The painted ABS side covers of a robot's base must show no screws. Each is held by four small parts on its hidden face, which join it to the 4 mm steel chassis plate below and can be undone from underneath. The cover's inner face is upright and flat there, and stands 10 mm outside the centre of a 5.5 mm hole in the plate. Each joint should bear a 100 N tug and repeated removal. With eight in a robot, we need 2,400 a year.

A block glued to the cover and screwed from below leaves the outside clean. It is ABS, like the cover, so one solvent or adhesive bonds both sides equally well.

Square bar of 20 mm puts the screw's axis 10 mm from the glued face, just where the plate's hole is. At 25 mm height the bond covers 20 × 25 = 500 mm², and a 100 N tug loads it with 0.2 MPa on average.

Threads cut in ABS would wear out with repeated removal, so a brass M5 insert, 10 mm long, is melted into a 6 mm hole. The hole is 15 mm deep, which leaves room for the plastic that is pushed ahead. An M5 × 12 screw through the 4 mm plate has 8 mm of thread in the insert.

Sawing and one drilled hole make the whole part, with no tool to pay for. It stays hidden and needs no paint.

The model, in FreeCAD:

```python
"""Cover block."""

import math
import FreeCAD as App
import Part
from FreeCAD import Vector

UP = Vector(0, 0, 1)
BLOCK = 20
BLOCK_H = 25


def drilled(shape, d, z, depth, spots=((0, 0),)):
    """Blind holes from z, depth along +z or -z, that end in the drill's point."""
    along = UP * math.copysign(1, depth)
    for x, y in spots:
        hole = Part.makeCylinder(d / 2, abs(depth), Vector(x, y, z), along)
        point = Part.makeCone(d / 2, 0, 0.3 * d, Vector(x, y, z + depth), along)
        shape = shape.cut(hole.fuse(point))
    return shape


INSERT_HOLE = 6
INSERT_DEEP = 15

boss = Part.makeBox(BLOCK, BLOCK, BLOCK_H, Vector(-BLOCK / 2, -BLOCK / 2, 0))
boss = drilled(boss, INSERT_HOLE, 0, INSERT_DEEP)

result = boss.removeSplitter()
Part.show(result)
```
